- The last gear of a micro servo: it turns the horn and the angle sensor. 5,000 a year.
- Datum: its axis; z = 0 on top of the lower bearing, 1.5 × 6 × 2.5. Upper bearing 5 × 8 × 2, from z 6.25, fitted over the horn's end.
- Horn: 25-tooth spline, 5 mm nominal, z 8.9 to 11.9, M2.5 centre screw.
- Sensor: D hole for Ø1.4, flat 0.4 from the axis, on the side away from the pinion at mid-travel, z −3 to −5.5.
- Driving pinion: 7 teeth, module 0.4, 20°, shift +0.55, 6.0 away, z 3.7 to 5.9; ratio 7:23.
- Below z 3.7 a wheel comes within 1.21 of the axis.
- Stops: two fixed faces, 0.8 off the axis plane towards the pinion, from radius 3.2 out, top z 3.7; to be met at ±90°.
- Load: 0.31 N m, and 25 N sideways at the horn.
- Backlash 0.016. Finest hob: module 0.3.
- For service the two housings must part by hand; the upper bearing slides in its own.

The spline's module is about 0.2, finer than the hobs. So the blank is metal-injection moulded in 16MnCr5, with spline, stop lug and tail in one. The wheel's 23 teeth are then hobbed, because sintering scatters more than 0.016. The gear is case-hardened: at stall a tooth loaded at its tip sees about 700 MPa on the 2 mm face.

The spline is 4.95 across, so the upper bearing passes over it to a ground journal of 5.008, where it sits tight. The lower journal is 1.495 and slides. Each journal has a shoulder, one for push and one for pull.

Below the wheel the stem is 2.2 across and tapers by 0.5° for the mould. It clears the neighbouring wheel by about 0.11.

The lug is 1.6 wide, twice the stops' offset, so it lands flat at 90°. It reaches out to radius 3.8. The tail has a 0.25 lead-in for the sensor.

CAD program (CadQuery, mm):

```python
"""Output gear. Its z = 0 is the underside of the wheel, 3.85 above the top of the lower bearing; DECK and the other heights among the constants count from the servo's bottom, 19.7 below the top of that bearing."""

import math
import cadquery as cq

DECK = 19.7
EDGE_BREAK = 0.1
STAGES = [(7, 26, 0.3, 0.06), (8, 30, 0.3, 0.03), (7, 31, 0.3, 0.02), (7, 23, 0.4, 0.02)]
PRESSURE_ANGLE = 20
SHIFT = 0.55
WHEEL_ADDENDUM = 1
DEDENDUM = 1.25
BEARING_PLAY = 0.005
BEARING_PRESS = 0.008
BUSH_FLANGE_T = 0.2
FACES = [0.5, 0.7, 1.1, 2]  # face widths of the four wheels
WHEEL_GAP = 0.15
BRIDGE_TOP = 21.25
WHEEL_Z = [DECK + BUSH_FLANGE_T, *(BRIDGE_TOP + BUSH_FLANGE_T + sum(FACES[1:k]) + (k - 1) * WHEEL_GAP for k in (1, 2, 3))]
SPLINE_D, SPLINE_L, SPLINE_TOP = 4.95, 3, 31.6  # 25T micro servo spline, 5 mm nominal; it passes through the upper bearing
SPLINE_TEETH, SPLINE_MODULE, SPLINE_ANGLE, SPLINE_SHIFT, SPLINE_THINNING, SPLINE_BEVEL = 25, 0.2, 30, -0.5, 0.05, 0.2
HORN_THREAD, HORN_PITCH, HORN_MOUTH = 2.5, 0.45, 2.8
HORN_THREAD_L, HORN_DRILL_L = 4, 4.8
UPPER_BEARING, LOWER_BEARING = (5, 8, 2, 12), (1.5, 6, 2.5, 6)  # open MR85 and 601X: bore, outside, width, balls
UPPER_BEARING_Z, LOWER_BEARING_Z = 25.95, DECK - LOWER_BEARING[2]
JOURNAL_D, LOWER_JOURNAL_D = UPPER_BEARING[0] + BEARING_PRESS, LOWER_BEARING[0] - BEARING_PLAY
HUB_D = 5.7
STEM_D, STEM_DRAFT, STEM_ROOT_R = 2.2, 0.5, 0.2  # passes the third wheel
TAIL_D, TAIL_FLAT, TAIL_END, TAIL_LEAD_IN = 1.4, 0.4, 14.2, 0.25  # turns the potentiometer; the flat's distance from the axis
LUG_W, LUG_H, LUG_INNER_R, LUG_OUTER_R = 1.6, 1.2, 2.2, 3.8  # stop lug under the wheel


def level(z):
    return cq.Workplane("XY", origin=(0, 0, z))


def wheel_teeth(stage):
    _, teeth, module, thinning = STAGES[stage]
    return teeth, module, -SHIFT, module * (teeth - 2 * SHIFT + 2 * WHEEL_ADDENDUM), thinning


def toothed(z, teeth, module, shift, tip_d, thinning, angle=PRESSURE_ANGLE):
    """Outline of involute teeth, the first of them on +x."""
    alpha = math.radians(angle)
    base, root, tip = module * teeth / 2 * math.cos(alpha), module * (teeth / 2 - DEDENDUM + shift), tip_d / 2
    involute = lambda a: math.tan(a) - a
    thickness = math.pi / 2 + 2 * shift * math.tan(alpha) - thinning
    half = lambda r: thickness / teeth + involute(alpha) - involute(math.acos(min(base / r, 1)))
    polar = lambda r, a: (r * math.cos(a), r * math.sin(a))
    start = base if base > root + 0.1 * module else root
    radii = [start + (tip - start) * (k / 4) ** 1.5 for k in range(5)]
    pitch = 2 * math.pi / teeth
    outline = level(z).moveTo(*polar(root, -half(root)))
    for middle in (k * pitch for k in range(teeth)):
        if start > root:
            outline = outline.lineTo(*polar(start, middle - half(start)))
        outline = (
            outline.spline([polar(r, middle - half(r)) for r in radii])
            .threePointArc(polar(tip, middle), polar(tip, middle + half(tip)))
            .spline([polar(r, middle + half(r)) for r in reversed(radii)])
        )
        if start > root:
            outline = outline.lineTo(*polar(root, middle + half(root)))
        outline = outline.threePointArc(polar(root, middle + pitch / 2), polar(root, middle + pitch - half(root)))
    return outline.close()


def spline():
    """The spline with its bevelled end, at its height on the output gear."""
    top = SPLINE_TOP - WHEEL_Z[3]
    teeth = toothed(top - SPLINE_L, SPLINE_TEETH, SPLINE_MODULE, SPLINE_SHIFT, SPLINE_D, SPLINE_THINNING, SPLINE_ANGLE).extrude(SPLINE_L)
    bevel = (
        cq.Workplane("XZ")
        .polyline([(SPLINE_D / 2 - SPLINE_BEVEL, top), (SPLINE_D, top - SPLINE_D / 2 - SPLINE_BEVEL), (SPLINE_D, top)])
        .close()
        .revolve(360, (0, 0, 0), (0, 1, 0))
    )
    return teeth.cut(bevel)


def output_body(wheel):
    """The output gear without its thread; z = 0 is the underside of the wheel, whose outline is given."""
    top, shoulder, stem_l = SPLINE_TOP - WHEEL_Z[3], UPPER_BEARING_Z - WHEEL_Z[3], WHEEL_Z[3] - DECK
    journal_end, tail_end = LOWER_BEARING_Z - WHEEL_Z[3], TAIL_END - WHEEL_Z[3]
    # wheel, hub and upper journal
    shaft = (
        wheel.extrude(FACES[3])
        .union(level(0).circle(HUB_D / 2).extrude(shoulder))
        .union(level(0).circle(JOURNAL_D / 2).extrude(top - SPLINE_L))
        .union(spline())
    )
    # stem and lower journal
    stem = cq.Solid.makeCone(
        STEM_D / 2 - stem_l * math.tan(math.radians(STEM_DRAFT)), STEM_D / 2, stem_l, cq.Vector(0, 0, -stem_l)
    )
    stem_root = cq.selectors.BoxSelector((-STEM_D, -STEM_D, -0.1), (STEM_D, STEM_D, 0.1), boundingbox=True)
    shaft = (
        shaft.union(cq.Workplane(obj=stem))
        .edges(stem_root)
        .fillet(STEM_ROOT_R)
        .union(level(0).circle(LOWER_JOURNAL_D / 2).extrude(journal_end))
        .faces("<Z")
        .edges()
        .chamfer(EDGE_BREAK)
    )
    # flatted tail
    flat = cq.Workplane("XY", origin=(TAIL_FLAT, 0, tail_end)).box(TAIL_D, TAIL_D, -tail_end, centered=(False, True, False))
    tail = level(tail_end).circle(TAIL_D / 2).extrude(-tail_end).cut(flat)
    shaft = shaft.union(tail).faces("<Z").edges().chamfer(TAIL_LEAD_IN)
    # stop lug
    lug = (
        level(-LUG_H)
        .circle(LUG_OUTER_R)
        .extrude(LUG_H)
        .intersect(cq.Workplane("XY", origin=(LUG_INNER_R, 0, 0)).box(LUG_OUTER_R, LUG_W, 4 * LUG_H, centered=(False, True, True)))
    )
    return shaft.union(lug)


# Its blank is moulded in steel, since the spline is finer than any hob
gear = (
    output_body(toothed(0, *wheel_teeth(3)))
    # thread for the horn's screw
    .faces(">Z")
    .workplane(origin=(0, 0, 0))
    .cskHole(HORN_THREAD, HORN_MOUTH, 90, HORN_THREAD_L)
    .faces(">Z")
    .workplane(origin=(0, 0, 0))
    .hole(HORN_THREAD - HORN_PITCH, HORN_DRILL_L)
)

result = gear
```
